This rotating part gathers the torque of three planets and delivers it to the customer's machine: 110 Nm at every start, 169 Nm at peak, with 650 N sideways at +22. Stations count from the gearbox's mounting face, outward positive. The customer needs a 20 h7 seat from +4 to +40, a key 6 × 6 × 32 and an M6 end thread. Two 25 mm bore bearings lie from −29 to −5, preloaded by an M24 × 1 nut that ends at +4. The planets, 23.2 mm over their tips and 22 mm long with washers, run on 10 m6 × 30 pins, 18 mm off the axis, centred at −49.1. A 16 mm sun gear enters from behind as far as −38.4. The ring gear's tips leave 56.3 mm, a thrust washer stands at −64, and the bearing housing begins at −31. Volume is 3,000 a year.

I make cage and shaft in one piece, so that no press or spline has to pass 169 Nm. It is turned from tempered 42CrMo4, and then windows, keyway and pin holes are cut. At the keyway, counting only the 16.5 mm left, the peak gives about 190 MPa of shear.

The cage is 54 mm in diameter, with three windows 28 mm wide and 22.3 long. The planets slide in from outside with 0.3 mm of end play. The thick columns between the windows join a 3.5 mm rear cheek to a 6 mm front one, so each pin, with 3,130 N on it, is held at both ends. The pin slides through the rear hole and is pressed only at its nose, against a vented floor.

A 17 mm bore clears the sun. In front, a 31 mm collar is the bearings' shoulder, then come the ground 25 mm seat, the thread and the 20 mm shaft, each smaller than the last, so bearings, nut and seal all pass over the tip.

CAD program (build123d, mm):

```python
"""Output carrier.

Z = 0 is the cage's rear face, at station -63.75 from the gearbox's mounting face, and Z points outward.
The X_... values count from the motor's mounting face, at station -133.
"""

from math import cos, radians, sin, tan
from build123d import *

EDGE = 0.3  # usual break of a turned edge
LEAD_IN = 0.6  # chamfer of a seat or spigot
DRILL_POINT = 140
PITCH = {2: 0.4, 3: 0.5, 4: 0.7, 5: 0.8, 6: 1.0}  # ISO metric coarse
BEARING_FIT = 0.01  # k5 seat over a bearing's bore
LIGHT_PRESS = 0.02  # a pin over the hole for its nose
B7005 = (25, 47, 12)
RELIEF_WIDTH, RELIEF_DEPTH = 1.3, 0.2  # beside ground shoulders
FRAME = 80
ADAPTER_LENGTH = 43
BARREL_LENGTH = 79
OUT_THICK = 10
OUT_STEP_HIGH = 1
X_BARREL_END = ADAPTER_LENGTH + BARREL_LENGTH
X_FACE = X_BARREL_END + OUT_STEP_HIGH + OUT_THICK
OUT_SHAFT, OUT_SHAFT_LENGTH, OUT_SHAFT_SEAT, END_THREAD = 20, 40, 36, 16  # M6 end thread
OUT_KEY, KEY_FROM_END = (6, 32, 3.5), 2.5  # width, length and depth, DIN 6885 A
KEY_GRIP = 0.03  # P9
MODULE = 0.8
SUN_TEETH = 18
PLANET_TEETH = 27
PLANETS = 3
ORBIT = MODULE * (SUN_TEETH + PLANET_TEETH) / 2
FIRST_FACE, SECOND_FACE = 11.4, 21.4
PIN = 10
WASHER_THICK = 1
WASHER_SUNK = 0.7
PLANET_PLAY, CARRIER_PLAY = 0.3, 0.25  # end play in a window, and between the thrust washer and the cage
PIN_SIZE = PIN + 0.01  # m6: it slides through the rear cheek, and only its nose is pressed
PIN_HOLE, PIN_DRILL, PIN_VENT, PIN_SUNK, REAM_SHORT = PIN_SIZE - LIGHT_PRESS, 9.8, 4, 0.2, 0.5
SECOND_PIN = 30
CARRIER, REAR_CHEEK, FIRST_CHEEK, SECOND_CHEEK = 54, 3.5, 5.5, 6
CAGE_WINDOW, CAGE_CORNER, CAGE_FLOOR = 28, 4, 4
PLANET_ROOM = WASHER_THICK - WASHER_SUNK + PLANET_PLAY / 2  # from a planet's face to the cheek
FIRST_WINDOW, SECOND_WINDOW = FIRST_FACE + 2 * PLANET_ROOM, SECOND_FACE + 2 * PLANET_ROOM
FIRST_CAGE = REAR_CHEEK + FIRST_WINDOW + FIRST_CHEEK
SECOND_CAGE = REAR_CHEEK + SECOND_WINDOW + SECOND_CHEEK
SECOND_CAGE_BORE = 17
SUN_ROOM = 1
X_FIRST_CAGE = 47.2
FRONT_THRUST = (16.2, 25, 0.5)
X_SECOND_CAGE = X_FIRST_CAGE + FIRST_CAGE + FRONT_THRUST[2] + CARRIER_PLAY
X_OUT_BEARING = 104
OUT_COLLAR = 31
X_OUT_CLIP = X_OUT_BEARING + 2 * B7005[2]
NUT_THREAD = 24
NUT_PITCH = 1
NUT_GUIDE = 2.5
NUT_RELIEF = 2


def polar(radius, angle):
    return radius * cos(radians(angle)), radius * sin(radians(angle))


def ring_of(diameter, count, start=0):
    return [polar(diameter / 2, start + k * 360 / count) for k in range(count)]


def slope(length, angle):
    return length * tan(radians(angle))


PINS = ring_of(2 * ORBIT, PLANETS)


def rounded(corners, plane=Plane.XY):
    """A polygon of corners (x, y) or (x, y, radius)."""
    with BuildSketch() as sketch:
        with BuildLine():
            Polyline(*[c[:2] for c in corners], close=True)
        make_face()
        for radius in {c[2] for c in corners if len(c) > 2}:
            spots = [Vector(*c[:2]) for c in corners if c[2:] == (radius,)]
            fillet([v for v in sketch.vertices() if any((v.center() - s).length < 1e-6 for s in spots)], radius)
    face = sketch.face()
    return plane * (face if face.normal_at().Z > 0 else -face)


def lands(start, *steps):
    """The lands (diameter, from, to, chamfer) of a turned face, from steps (diameter, end) or (diameter, end, chamfer)."""
    starts = [start] + [step[1] for step in steps]
    return [(step[0], z, step[1], step[2] if len(step) > 2 else EDGE) for step, z in zip(steps, starts)]


def contour(face, side):
    """The points (radius, z) of an outer (side 1) or inner (side -1) turned face, its proud edges chamfered."""
    points = []
    for k, (d, z0, z1, size) in enumerate(face):
        for z, way, other in ((z0, 1, k - 1), (z1, -1, k + 1)):
            c = min(size, side * (d - face[other][0]) / 2) if 0 <= other < len(face) else size
            corner = [(d / 2 - side * c, z), (d / 2, z + way * c)][::way] if c > 0 and d else [(d / 2, z)]
            points += [p for p in corner if not points or abs(p[0] - points[-1][0]) + abs(p[1] - points[-1][1]) > 1e-6]
    return points


def turned(outside, inside=None, grooves=(), recesses=()):
    """The half section of a turned piece; grooves (outside) and recesses (inside) are (diameter, from, to)."""
    inside = inside or lands(outside[0][1], (0, outside[-1][2]))
    with BuildSketch() as sketch:
        add(rounded(contour(outside, 1) + contour(inside, -1)[::-1]))
        for d, z0, z1 in grooves:
            with Locations((d / 2, z0)):
                Rectangle(FRAME, z1 - z0, align=Align.MIN, mode=Mode.SUBTRACT)
        for d, z0, z1 in recesses:
            with Locations((0, z0)):
                Rectangle(d / 2, z1 - z0, align=Align.MIN, mode=Mode.SUBTRACT)
    return Plane.XZ * sketch.face()


def drilled(d, depth, mouth=0, mouth_depth=0):
    """The room of a blind hole along -Z with the drill's point, and a wider mouth."""
    step = [(mouth / 2, 0), (mouth / 2, -mouth_depth), (d / 2, -mouth_depth)] if mouth else [(d / 2, 0)]
    with BuildPart() as hole:
        revolve(rounded([(0, 0), *step, (d / 2, -depth), (0, -depth - slope(d / 2, 90 - DRILL_POINT / 2))], Plane.XZ), Axis.Z)
    return hole.part


def tap_drill(size, thread):
    """Diameter and depth of the hole under a blind thread."""
    return size - PITCH[size], thread + 3 * PITCH[size]


def tapped(size, thread):
    return drilled(*tap_drill(size, thread), size, thread)


def cut_at(room, points, z, down=True):
    """Sinks a hole's room at each point of the face at z, from above or from below."""
    with Locations(*[Location((x, y, z), (0 if down else 180, 0, 0)) for x, y in points]):
        add(room, mode=Mode.SUBTRACT)


def key_seat(key, shaft, z):
    """The floor of a keyway on the -X side of a shaft."""
    return Plane((key[2] - shaft / 2, 0, z), x_dir=(0, 0, 1), z_dir=(-1, 0, 0))


def keyway(key, shaft, z):
    with BuildSketch(key_seat(key, shaft, z)) as slot:
        SlotOverall(key[1], key[0] - KEY_GRIP)
    extrude(slot.sketch, key[0], mode=Mode.SUBTRACT)


def relief(d, z, way):
    return d - 2 * RELIEF_DEPTH, *sorted((z, z + way * RELIEF_WIDTH))


CENTRE_MOUTH = 8


def centre_hole(mouth):
    with BuildPart() as cone:
        revolve(rounded([(0, 0), (mouth / 2, 0), (0, -slope(mouth / 2, 60))], Plane.XZ), Axis.Z)
    return cone.part


def from_station(start, *steps):
    """Lands whose ends are given as stations, on a piece that begins at start."""
    return lands(0, *[(step[0], step[1] - start, *step[2:]) for step in steps])


def cage_windows(height, pin):
    """Three windows for the planets, and the pin holes, which end in a vented floor in the front cheek."""
    for k in range(PLANETS):
        with BuildSketch(Plane.YZ.rotated((0, 0, k * 360 / PLANETS)).offset(CAGE_FLOOR)) as window:
            with Locations((0, REAR_CHEEK + height / 2)):
                RectangleRounded(CAGE_WINDOW, height, CAGE_CORNER)
        extrude(window.sketch, CARRIER, mode=Mode.SUBTRACT)
    floor = pin + PIN_SUNK
    hole = lands(0, (PIN_SIZE, REAR_CHEEK + 1), (PIN_HOLE, floor - REAM_SHORT, 0), (PIN_DRILL, floor, 0), (PIN_VENT, floor + 2 * SECOND_CHEEK, 0))
    with BuildPart(mode=Mode.PRIVATE) as room:
        revolve(rounded([(0, 0), *contour(hole, -1), (0, hole[-1][2])], Plane.XZ), Axis.Z)
    cut_at(room.part, PINS, 0)


X_TIP = X_FACE + OUT_SHAFT_LENGTH
OUTPUT_LENGTH = X_TIP - X_SECOND_CAGE
SUN_BORE_DEPTH = REAR_CHEEK + SECOND_WINDOW + SUN_ROOM
X_NUT_END = X_TIP - OUT_SHAFT_SEAT
OUTPUT_OUTSIDE = from_station(X_SECOND_CAGE, (CARRIER, X_SECOND_CAGE + SECOND_CAGE), (OUT_COLLAR, X_OUT_BEARING), (B7005[0] + BEARING_FIT, X_OUT_CLIP + NUT_GUIDE, LEAD_IN),
                              (NUT_THREAD, X_NUT_END, 0.7), (OUT_SHAFT, X_TIP, 0.8))
OUTPUT_INSIDE = lands(0, (SECOND_CAGE_BORE, SUN_BORE_DEPTH), (0, OUTPUT_LENGTH))
OUTPUT_GROOVES = [relief(B7005[0], X_OUT_BEARING - X_SECOND_CAGE, 1), (NUT_THREAD - 1.5 * NUT_PITCH, OUTPUT_OUTSIDE[2][2], OUTPUT_OUTSIDE[2][2] + NUT_RELIEF)]
OUT_KEYWAY = OUT_KEY, OUT_SHAFT, OUTPUT_LENGTH - KEY_FROM_END - OUT_KEY[1] / 2

with BuildPart() as carrier:
    revolve(turned(OUTPUT_OUTSIDE, OUTPUT_INSIDE, OUTPUT_GROOVES), Axis.Z)
    cage_windows(SECOND_WINDOW, SECOND_PIN)
    keyway(*OUT_KEYWAY)
    cut_at(tapped(6, END_THREAD), [(0, 0)], OUTPUT_LENGTH)
    cut_at(centre_hole(CENTRE_MOUTH), [(0, 0)], OUTPUT_LENGTH)

result = carrier.part
```
